The front wheel of each mower track is pushed forward to tension the track. Your piece sits on its fixed 19.96 mm axle, one each side of the wheel. It spaces the bearing from the beam and holds the end of an M10 jacking rod.

Take the bearing's outer face as zero. The beam's flange is at 33 mm, and the piece must slip in before an M8 bolt clamps the stack with 17 kN. Touch only the bearing's inner ring, 28.6 mm across. The wheel's hub, 68 mm across, reaches out to 6 mm. The rod points square to the axle with its centre at 16 mm, and pushes with up to 2,000 N. A plate passes 36 mm above the axle's centre.

Muddy, rarely moved, but it must come apart after years. 2,000 a year.

Spacer and rod holder become one turned piece, with the rod's thread drilled and tapped across it. Free-cutting steel suits that much turning and tapping.

The tapped hole runs right into the 20.2 mm bore, so the rod bottoms on the axle. The 2,000 N then goes straight from rod to axle, and the thread only keeps the rod in place.

The body is 44 mm across, which gives the M10 11.9 mm of thread and stays 14 mm below the plate. Such a body would strike the hub, so the first 8 mm is a 25 mm nose: it clears the hub's end by 2 mm and bears on the inner ring alone. The nose has 170 mm² of section, 100 MPa under the clamp.

Length is 32.7 mm, 0.3 mm short of the gap. Zinc plating helps it come apart later.

The part in build123d (millimetres):

```python
"""Tension eye. The idler's spacer, with z = 0 on the bearing; a rod screws in along x, down onto the axle."""

from build123d import *

PLATE = 4
BEARING_6204 = (20, 47, 14)
BEARING_GAP = 6
BEARING_END = BEARING_GAP / 2 + BEARING_6204[2]
BEAM_W = 108
BEAM_IN = BEAM_W / 2 - PLATE
STACK_HALF = BEAM_IN - 0.3
SPACER_D = 25
SPACER_BORE = 20.2
JACK_X = 33
JACK_EYE_D = 44
JACK_NOSE = 8
UP = (Align.CENTER, Align.CENTER, Align.MIN)


def outline(*corners):
    """A polygon; a corner with a third number is rounded to that radius."""
    with BuildSketch() as sketch:
        points = [c[:2] for c in corners]
        turn = sum(a[0] * b[1] - a[1] * b[0] for a, b in zip(points, points[1:] + points[:1]))
        Polygon(*(points if turn > 0 else points[::-1]), align=None)
        for corner in corners:
            if len(corner) > 2 and corner[2]:
                fillet(sketch.vertices().sort_by_distance((*corner[:2], 0))[0], corner[2])
    return sketch.sketch


def turned(*corners):
    """A body of revolution about z, from the corners (radius, z) of its section."""
    with BuildPart() as body:
        with BuildSketch(Plane.XZ):
            add(outline(*corners))
        revolve(axis=Axis.Z)
    return body.part


length, nose, r = STACK_HALF - BEARING_END, SPACER_D / 2, JACK_EYE_D / 2
with BuildPart() as eye:
    add(turned((0, 0), (nose, 0), (nose, JACK_NOSE), (r, JACK_NOSE), (r, length - 1), (r - 1, length), (0, length)))
    Hole(SPACER_BORE / 2)
    with Locations(Location((0, 0, JACK_X - BEARING_END), (0, 90, 0))):
        Cylinder(10 / 2, r, align=UP, mode=Mode.SUBTRACT)  # M10

result = eye.part
```
